- Closes one end of an air cylinder and feeds both chambers, 8 bar. Heights are from the base, distances outward from the barrel's end.
- Barrel: 43 mm square, 25 mm bore at 25.5, 5 mm passage to the far chamber at 7.5. O-rings 21 × 2 and 6 × 1.5.
- Four M4 screws on a 33 mm square centred at 21.5; heads 7 mm across and 13 long, with the cylinder's M4 mounting threads in them; shanks 18 with 11.3 in the barrel.
- Two G1/8 hoses at the end face, or at one side; plugs close the other two ports.
- Hollow cushion spigot, M7 × 0.75, on the bore's axis, seated 5 mm inside the barrel; it holds a 22 mm rubber buffer, 1.5 thick, against the cap.
- Upright bleed needle, M6 × 0.5, 17 mm long, with a 2.8 × 1 O-ring, 4.5 out and 9 aside; its 1.3 to 2.7 mm cone throttles air from chamber to spigot.
- On top, a clamp block: two M3 screws, 12 out and 8.75 each side. The 8 mm inner band, which closes the barrel's slot, has its underside at 38 and lips along its edges down to 37.5; it is pinned 15.7 out by a 2.5 mm dog.
- 1,500 yearly.

Nearly every face has holes that must meet inside, so at 1,500 a year I mill it from 6061-T6 square bar.

It is 20 mm thick. The counterbores stop 6.7 mm from the barrel, which gives the screws their 11.3 mm of thread and leaves their heads 0.3 mm below the end face. The 24.7 mm boss has a 21.8 mm groove: 1.6 mm of room for a 2 mm O-ring, a 20% squeeze.

The upper end port lies on the bore's axis and runs 12 mm deep, into the spigot's hole. The lower one, at 10.5, is 16 mm deep and cuts the passage to the far end. Two staggered side ports join the same two ways through 4 mm drillings.

For the cushion, a 1.5 mm hole leads from the chamber to a 2 mm needle seat, and a 3 mm cross hole from there to the centre. Its outer mouth is shaped for a press-in ball. A 10 mm channel on top, at 37.7, takes the band's end.

CAD program (build123d, mm):

```python
"""Supply cap. The upper ports feed this end's chamber, the lower ones the passage to the far end."""

from math import cos, radians, sin, tan
from build123d import *

SIDE = 43
CAP = 20
MID = SIDE / 2
AXIS_Z = 25.5
TIE_PITCH = 33  # cap screws and mounting threads, on a square
TIES = [(y * TIE_PITCH / 2, MID + z * TIE_PITCH / 2) for y in (-1, 1) for z in (-1, 1)]
M3 = (3, 0.5)
M6 = (6, 0.5)
M7 = (7, 0.75)
G1_8 = (9.728, 0.907)  # ISO 228
LEAD = 0.6  # a countersink is this much wider than its thread or seat
PASSAGE, PASSAGE_Z = 5, 7.5  # air way to the far end
BORE_LEAD_ANGLE = 30
CAP_BEVEL, CAP_EDGE = 2.5, 0.3
BED_W, BED_Z = 10, 37.7  # bed of the band ends
LIP_WAY_W, LIP_WAY_Z, LIP_WAY_X = 2.5, 37.2, 0.2  # channels for the inner band's lips
DOG_HOLE, DOG_DEEP = 2.6, 1  # the upright screw's dog pins the inner band through a hole, and stops in the bed
BOSS_D, BOSS_L, BOSS_LEAD = 24.7, 5, 0.5
GLAND_D, GLAND_W, GLAND_X = 21.8, 2.7, -2.5  # for O-ring 21 x 2
FACE_GLAND_D, FACE_GLAND_DEEP = 9, 1.15  # for O-ring 6 x 1.5
TIE_CLEAR, TIE_SINK_D, TIE_SEAT_X = 4.5, 7.4, 6.7  # counterbores
PORT_CORE, PORT_SINK, PORT_TAP = 8.8, 10.6, 7.5  # G1/8 ports to ISO 16030
SIDE_TAP = 9.8
SIDE_DEEP = 11.2
LOW_PORT_Z, HIGH_PORT_Z = MID - 7, MID + 7
LOW_PORT = (7, LOW_PORT_Z)
HIGH_PORT = (13, HIGH_PORT_Z)
FEED_PORTS = [(AXIS_Z, 12), (10.5, 16)]  # open ports in the supply cap's end: height, depth
WAY_D, WAY_SHIFT = 4, 2.2  # cross drillings
SUPPLY_WAYS = [(HIGH_PORT[0] - WAY_SHIFT, HIGH_PORT[1]), (LOW_PORT[0], LOW_PORT[1] - WAY_SHIFT)]
PASSAGE_DEEP, CENTRE_X, SPIGOT_TAP = 12, 12, 9.7
BALL_SEAT = 3.95
BALL_SEAT_DEEP = 4.6
NEEDLE_AT = (4.5, 9)  # under the clamp block's small hole
NEEDLE_BORE, SEAT_D, SEAT_Z, SEAT_END_Z = 4.5, 2, 26.5, 22
NEEDLE_TAP, NEEDLE_DRILL, NEEDLE_LEAD = 7.2, 8, 0.45  # the O-ring clears the thread, and a cone leads it into its bore
BLEED_D, BLEED_Z, VENT_D, VENT_X, VENT_Z = 1.5, 23.5, 3, 6, 28.5
BLEED_WAY = (2, 1.3)  # channel under the buffer, from the bleed hole to the rim
CLAMP_SCREWS = [(12, -8.75), (12, 8.75)]
CLAMP_TAP, CLAMP_DRILL = 6.5, 8
GRUB_X = 15.7
UP = (Align.CENTER, Align.CENTER, Align.MIN)
DOWN = (Align.CENTER, Align.CENTER, Align.MAX)
FOOT = (Align.CENTER, Align.MIN)


def core(thread):
    """Tap drill."""
    return round(thread[0] - thread[1], 2)


def drilled(d, deep, sink=0, tap=None, tap_deep=0, point=140):
    """A hole down -z from its mouth, with its countersink, thread and drill point."""
    mouth = tap[0] if tap else d
    line = [(0, 0), (sink / 2, 0), (mouth / 2, (mouth - sink) / 2)] if sink else [(0, 0), (mouth / 2, 0)]
    if tap:
        line += [(mouth / 2, -tap_deep), (d / 2, -tap_deep)]
    if deep > tap_deep:
        line.append((d / 2, -deep))
    return turned([*line, (0, -deep - d / 2 * cos(radians(point / 2)) / sin(radians(point / 2)))])


def turned(outline, axis=Axis.Z):
    """A round body from its half section: (radius, z) about Z, or (x, radius) about X."""
    with BuildPart() as body:
        with BuildSketch(Plane.XZ):
            with BuildLine():
                Polyline(*outline, close=True)
            make_face()
        revolve(axis=axis)
    return body.part


def facing(at, out):
    """The place of a hole or screw whose mouth or head looks along out."""
    return Plane(origin=at, z_dir=out).location


def port(deep=SIDE_DEEP, tap_deep=SIDE_TAP):
    return drilled(PORT_CORE, deep, PORT_SINK, G1_8, tap_deep, point=180)


def ball_seat():
    return drilled(BALL_SEAT, BALL_SEAT_DEEP, BALL_SEAT + LEAD, point=180)


def cap_body(back):
    """The cap without its G1/8 ports and their drillings; back: the side (+1 or -1 in y) away from the side ports."""
    with BuildPart() as cap:
        with BuildSketch(Plane.YZ) as square:
            Rectangle(SIDE, SIDE, align=FOOT)
            chamfer(square.vertices(), CAP_BEVEL)
        extrude(amount=CAP)
        chamfer(cap.edges().filter_by(Axis.X, reverse=True), CAP_EDGE)
        r, lo, hi = BOSS_D / 2, GLAND_X - GLAND_W / 2, GLAND_X + GLAND_W / 2
        with Locations((0, 0, AXIS_Z)):
            add(turned([(0, 0), (0, r), (hi, r), (hi, GLAND_D / 2), (lo, GLAND_D / 2), (lo, r), (BOSS_LEAD - BOSS_L, r),
                        (-BOSS_L, r - BOSS_LEAD), (-BOSS_L, 0)], Axis.X))
        with Locations((0, 0, BED_Z)):
            Box(2 * CAP, BED_W, SIDE - BED_Z, align=UP, mode=Mode.SUBTRACT)
        with BuildSketch(Plane.XY.offset(LIP_WAY_Z)):
            with Locations((LIP_WAY_X + CAP / 2, 0)), GridLocations(1, BED_W - LIP_WAY_W, 1, 2):
                SlotCenterToCenter(CAP, LIP_WAY_W)
        extrude(amount=BED_Z - LIP_WAY_Z, mode=Mode.SUBTRACT)
        with Locations((GRUB_X, 0, BED_Z)):
            add(drilled(DOG_HOLE, DOG_DEEP, point=180), mode=Mode.SUBTRACT)
        with Locations(*[facing((CAP, y, z), (1, 0, 0)) for y, z in TIES]):
            CounterBoreHole(TIE_CLEAR / 2, TIE_SINK_D / 2, CAP - TIE_SEAT_X, CAP)
        with Locations(*[(x, y, SIDE) for x, y in CLAMP_SCREWS]):
            add(drilled(core(M3), CLAMP_DRILL, M3[0] + LEAD, M3, CLAMP_TAP), mode=Mode.SUBTRACT)
        # spigot thread and the air way behind it
        with Locations(facing((-BOSS_L, 0, AXIS_Z), (-1, 0, 0))):
            add(drilled(core(M7), BOSS_L + CENTRE_X, M7[0] + LEAD, M7, SPIGOT_TAP), mode=Mode.SUBTRACT)
        # mouth of the barrel's passage
        with Locations(facing((0, 0, PASSAGE_Z), (-1, 0, 0))):
            Cylinder(FACE_GLAND_D / 2, FACE_GLAND_DEEP, align=DOWN, mode=Mode.SUBTRACT)
            add(drilled(PASSAGE, PASSAGE_DEEP), mode=Mode.SUBTRACT)
        # cushion: from the chamber by the bleed hole, up through the needle's seat, and by the vent to the centre
        with Locations((*NEEDLE_AT, SIDE)):
            add(drilled(core(M6), NEEDLE_DRILL, M6[0] + LEAD, M6, NEEDLE_TAP, point=180), mode=Mode.SUBTRACT)
            add(drilled(NEEDLE_BORE, SIDE - SEAT_Z, point=180), mode=Mode.SUBTRACT)
            with Locations((0, 0, -NEEDLE_DRILL)):
                Cone(NEEDLE_BORE / 2, NEEDLE_BORE / 2 + NEEDLE_LEAD, NEEDLE_LEAD / tan(radians(BORE_LEAD_ANGLE)), align=DOWN, mode=Mode.SUBTRACT)
            add(drilled(SEAT_D, SIDE - SEAT_END_Z), mode=Mode.SUBTRACT)
        with Locations(facing((-BOSS_L, NEEDLE_AT[1], BLEED_Z), (-1, 0, 0))):
            add(drilled(BLEED_D, BOSS_L + NEEDLE_AT[0] + 0.5), mode=Mode.SUBTRACT)
        with BuildSketch(Plane.YZ.offset(-BOSS_L)):
            with Locations((BOSS_D / 2, BLEED_Z)):
                SlotCenterToCenter(BOSS_D - 2 * NEEDLE_AT[1], BLEED_WAY[0])
        extrude(amount=BLEED_WAY[1], mode=Mode.SUBTRACT)
        with Locations(facing((VENT_X, back * MID, VENT_Z), (0, back, 0))):
            add(drilled(VENT_D, MID + (back < 0) * NEEDLE_AT[1]), mode=Mode.SUBTRACT)
            add(ball_seat(), mode=Mode.SUBTRACT)
    return cap.part


with BuildPart() as cap:
    add(cap_body(1))
    with Locations(*[facing((x, -MID, z), (0, -1, 0)) for x, z in (HIGH_PORT, LOW_PORT)]):
        add(port(), mode=Mode.SUBTRACT)
    with Locations(*[facing((x, -MID, z), (0, -1, 0)) for x, z in SUPPLY_WAYS]):
        add(drilled(WAY_D, MID), mode=Mode.SUBTRACT)
    for z, deep in FEED_PORTS:
        with Locations(facing((CAP, 0, z), (1, 0, 0))):
            add(port(deep, PORT_TAP), mode=Mode.SUBTRACT)

result = cap.part
```
